Two beams carry the rails of a travelling bridge, one on each side of a bench robot. x is from the centre line, y from a datum at the near end, z from the floor plate.

- Rail: upright face at x 192.5, centred at z 38, M3 screws every 120 mm from y 266 to 746.
- Deck (underside z 76) and floor plate: M4 at x 152, y 94, 167, 458, 750.
- The floor plate is 6.35 mm thick and stands on feet at x 215, y 130, 875.
- Drive cover on top: M3 at x 152, y 802, 830.
- Deck studs of 4 mm need room at x 168, y 250, 310.
- 15 mm drive shaft at y 815, z 61; its bearing plate has M4 screws 19 mm either side.
- Belt tension plate: M5 at y 78, 102, z 61.
- M6 end buffers at y 232, 780, z 26; 14 mm cable hole at y 570, z 16.
- Electrics fill the space inside x 130.
- Load: 100 N down, anywhere along the rail.
- One part must serve both sides. 300 a year.

The beam needs a flat outer face for the rail and two ledges for screws, with the middle left free. A channel section gives all three: 76 mm high, 50.5 mm wide, with an 8 mm web and 7 mm flanges. Its toes end at x 142, clear of the electrics.

The section is constant, so each beam is an 805 mm length sawn from 6063-T6 profile, drilled, tapped and anodised.

Stiffness is ample. The section has about 1.0 million mm⁴. The floor plate is thin and stands on feet 745 mm apart, so the beam does the carrying between them. Taken over that whole span, 100 N bends it by 100 x 745³ / (48 x 69,000 x 1.0 million) = 0.012 mm.

To serve either side, the beam is turned over about its length. The shaft, bearing, tension, buffer and cable holes are therefore repeated above and below the middle, and the flange holes go through both flanges.

CAD program (FreeCAD, mm):

```python
"""Side beam, from y 35 to 840. Its z is from the middle of its height, 38 above the floor plate.

The constants count heights from 24 below the floor plate's top.
"""

import FreeCAD as App
import Part
from FreeCAD import Vector

X, Y, Z = Vector(1, 0, 0), Vector(0, 1, 0), Vector(0, 0, 1)
CLEAR = {1.6: 1.8, 2: 2.4, 3: 3.4, 4: 4.5, 5: 5.5, 6: 6.6}


def grid(xs, ys, zs):
    """Every point of the given coordinates; each may be one number or several."""
    xs, ys, zs = [v if hasattr(v, "__iter__") else [v] for v in (xs, ys, zs)]
    return [Vector(x, y, z) for x in xs for y in ys for z in zs]


def pair(half, middle=0):
    return middle + half, middle - half


def shift(points, by):
    return [p + by for p in points]


GUIDES = {5: (5, 3.6, 6, 12, 16, 8, 0, 2), 7: (7, 4.8, 8, 17, 30.8, 12, 13, 2),
          9: (9, 6.5, 10, 20, 40, 15, 16, 3), 15: (15, 10, 16, 32, 58.8, 25, 25, 3)}
FLOOR_Z, BEAM_H, BEAM_X, BEAM_WEB, BEAM_Y = 24, 76, 192.5, 8, (35, 840)
BEAM_TOP = FLOOR_Z + BEAM_H
BEAM_MID = FLOOR_Z + BEAM_H / 2
DECK_T = 4.76
DECK_Z = BEAM_TOP + DECK_T
DECK_SCREWS = grid(pair(152), (94, 167, 458, 750), DECK_Z)
COVER_SCREWS = grid(pair(152), (802, 830), BEAM_TOP)
MAIN_AT = Vector(-60, 570, FLOOR_Z)
BRIDGE_RANGE = (-400, 60)
BRIDGE_Y = 676
SHAFT_Y = 815
SHAFT_Z = 85
SHAFT_D = 15
BEARING_SCREWS_Y = pair(19, SHAFT_Y)
LONG_RAIL_Y = BRIDGE_Y + sum(BRIDGE_RANGE) / 2
LONG_RAIL = BRIDGE_RANGE[1] - BRIDGE_RANGE[0] + GUIDES[15][4]
LONG_RAIL_HOLES = range(-240, 241, 120)
LONG_BUFFER = (6.4, 30, 10)  # bore, diameter, height
LONG_STOPS = pair((LONG_RAIL + LONG_BUFFER[1]) / 2, LONG_RAIL_Y)
TENSION_Y = (78, 102)
HIGH_LIFT = 35
LOW_LIFT = 10
SITES = grid((-80, 22, 124), 280, DECK_Z + HIGH_LIFT) + grid(pair(51), 425, DECK_Z + LOW_LIFT)  # centres of five nests on the deck; only the third has studs over a beam
NEST_POSTS = grid(pair(44), pair(30), 0)


def rods(points, way, d, length):
    # the quarter turn keeps the seams of the shaft holes away from the flanges
    return [Part.makeCylinder(d / 2, length, p, way).rotated(p, way, 90) for p in points]


def holes(shape, points, way, d, depth):
    return shape.cut(rods(points, way, d, depth))


h, web, toe = BEAM_H / 2, BEAM_X - BEAM_WEB, 142
corners = [(toe, -h), (BEAM_X, -h), (BEAM_X, h), (toe, h), (toe, h - 7), (web, h - 7), (web, 7 - h), (toe, 7 - h)]
section = Part.makePolygon([Vector(x, BEAM_Y[0], z) for x, z in corners + corners[:1]])
beam = Part.Face(section).extrude(Y * (BEAM_Y[1] - BEAM_Y[0]))

beam = holes(beam, [Vector(q.x, q.y, -h) for q in DECK_SCREWS[:4]], Z, 4, BEAM_H)
beam = holes(beam, [Vector(q.x, q.y, -h) for q in COVER_SCREWS[:2]], Z, 3, BEAM_H)
beam = holes(beam, [Vector(q.x, q.y, -h) for q in shift(NEST_POSTS[:2], SITES[2])], Z, CLEAR[5], BEAM_H)  # room for the deck studs
axles = pair(SHAFT_Z - BEAM_MID)
for d, ys, zs in ((3, [LONG_RAIL_Y + y for y in LONG_RAIL_HOLES], 0), (6, LONG_STOPS, pair(12)), (5, TENSION_Y, axles),
                  (SHAFT_D + 1, SHAFT_Y, axles), (4, BEARING_SCREWS_Y, axles), (14, MAIN_AT.y, pair(22))):
    beam = holes(beam, grid(BEAM_X, ys, zs), X * -1, d, BEAM_WEB)

result = beam
Part.show(result)
```
